The waist of our humanoid robot looks like a black ball of 107 mm radius. This piece is the front of its middle strip, and carries a camera. 100 a year.

Datum: the ball's centre; −y is forward, z up.
- It sits on a gimbal, on two flat pads at z 44 with M3 threads at (±57, −16).
- Side caps of the same ball start at x ±65.5.
- A shield rolls inside it at 103.5 radius; the torso's hem moves outside it at 110.
- The rim of the leg's shell stands outside it at 109, in front about 20 degrees below the horizontal. The strip swings down behind it by up to 35 degrees as the robot bows.
- The torso's support needs everything behind y −32 open above z 60.
- The strip must reach at least 30 degrees below the horizontal in front.
- The camera is 90 wide, 20 high and 23 deep, with its face at y −88 and its middle at z 5. It goes in from behind, and its middle lenses must see 30 degrees up and down.

It carries only the 72 g camera and the touch of visitors.

Shield, hem and leg run within a few millimetres of this skin, so it follows the sphere exactly: 107 mm outside and 2.5 thick, which leaves 1 mm to the shield inside, and outside 2 to the leg's rim and 3 to the hem. It is 129 wide, with a 1 mm seam to each cap, and ends 33 degrees below the horizontal.

The camera pocket, inner arms and hollow sphere would need slides in a mould. At 100 a year, PA12 printed from powder makes them in one piece, painted black.

Two arms, 10 wide and 7 high, run from the skin to the gimbal's pads. Their M3 heads are sunk to a 3 mm floor and are driven from above.

A solid block behind the skin holds the camera in a pocket with 0.2 mm of play, where it is bonded. Its window is 92 × 14 mm, and a groove outside flares at about 47 degrees above and below, so the thick wall does not cut into the view.

The groove ends at x ±62, where its floor lies at y −74.9. A block that ended there too, with its back at −76, would leave an opening into the ball, 8 mm wide and up to 31 high, beside a bar of skin of only 2.5 × 3 mm. So the block reaches out to x ±64.5 and back to y −72; that closes the ends with at least 2.5 mm.

The groove can also trap a finger: in a deep bow its upper edge comes down to the leg's rim. Unless a clear cover flush with the ball closes the groove, the bow of the waist must end at 15 degrees, which leaves 25 mm for the finger. The strip has the seat for this cover: 129 mm wide, 40 high and 2.2 deep, with ledges of at least 4 mm above and below and 2.5 at the ends. The cover itself is a new piece, asked of the lead engineer: clear polycarbonate, 2 mm thick and 107 in outer radius, 129 wide and 39.6 high, on 0.2 mm of glue.

Such a cover can mirror the camera's infrared light into its lenses, so the camera must first be tried behind it; until it measures depth there, the limit of 15 degrees holds, and the robot misses its bow of 35. If it can't measure depth there, the lead engineer must choose between that and the deep bow.

CAD program (CadQuery, mm):

```python
"""Front waist band."""

import cadquery as cq

CLEAR = {1.6: 1.8, 2: 2.2, 2.5: 2.9, 3: 3.4, 4: 4.5, 5: 5.5, 6: 6.6, 8: 9, 10: 11}
FAR = 900  # a cut that runs out of the piece
WALL = 2.5  # covers
GIMBAL_H = 44
BAND_X = 57
BAND_FRONT_Y = -16
WAIST_R = 107
WAIST_BAND, WAIST_OPEN = 64.5, (-32, 32, 57)  # half width; front, rear and furthest edge of its opening for the yoke
WAIST_CAMERA, CAMERA_WINDOW = (-88, 5), (46, 7)  # y of its face, height over the middle; half the width and height of its window
DEPTH_CAMERA = (90, 20, 23)
COVER_SEAT = (20, 2.2)  # for the clear cover over the groove: half its height; depth, with 0.2 for glue


def ball(r):
    return cq.Workplane("YZ").sphere(r)


def camera_room(y, z):
    return (
        cq.Workplane("XZ", origin=(0, -20, z))
        .rect(DEPTH_CAMERA[0] + 0.4, DEPTH_CAMERA[1] + 0.4)
        .extrude(-20 - y)
        .edges("|Y")
        .fillet(6)
    )


(y, z), (wide, high), (half, deep) = WAIST_CAMERA, CAMERA_WINDOW, COVER_SEAT
sides = [(-BAND_X, 0), (BAND_X, 0)]

arms = (
    cq.Workplane("XZ", origin=(0, BAND_FRONT_Y + 5, GIMBAL_H + 3.5))
    .pushPoints(sides)
    .rect(10, 7)
    .extrude(FAR)
)
groove = (
    cq.Workplane("YZ", origin=(0, 1, 0))
    .polyline([(98, z - 8), (125, z - 37), (125, z + 37), (98, z + 8)])
    .close()
    .revolve(360, (0, 0, 0), (0, 1, 0))
    .intersect(cq.Workplane("XZ").rect(124, 2 * FAR).extrude(FAR))
)
cover_seat = (
    cq.Workplane("XZ", origin=(0, -50, z))
    .rect(2 * FAR, 2 * half)
    .extrude(FAR)
    .cut(ball(WAIST_R - deep))
)
window = (
    cq.Workplane("XZ", origin=(0, 0, z))
    .rect(2 * wide, 2 * high)
    .extrude(FAR)
    .edges("|Y")
    .fillet(3)
)

# the camera's block runs out to both edges and closes the groove's ends
camera_block = (
    cq.Workplane("XZ", origin=(0, y + 16, z))
    .rect(2 * FAR, 2 * (half + 3))
    .extrude(FAR)
)
inside = ball(WAIST_R - WALL).cut(arms).cut(camera_block)

screw_holes = (
    cq.Workplane("XY", origin=(0, BAND_FRONT_Y, 30))
    .pushPoints(sides)
    .circle(CLEAR[3] / 2)
    .extrude(25)
)
head_holes = (
    cq.Workplane("XY", origin=(0, BAND_FRONT_Y, GIMBAL_H + 3))
    .pushPoints(sides)
    .circle(6.5 / 2)
    .extrude(8)
)

band = (
    cq.Workplane("YZ")
    .polyline([(0, 0), (-200, -132), (-200, 200), (WAIST_OPEN[0], 200), (WAIST_OPEN[0], 60), (0, 60)])
    .close()
    .extrude(WAIST_BAND, both=True)
    .intersect(ball(WAIST_R))
    .cut(inside)
    .cut(groove)
    .cut(cover_seat)
    .cut(camera_room(y, z))
    .cut(window)
    .cut(screw_holes)
    .cut(head_holes)
)

result = band
```
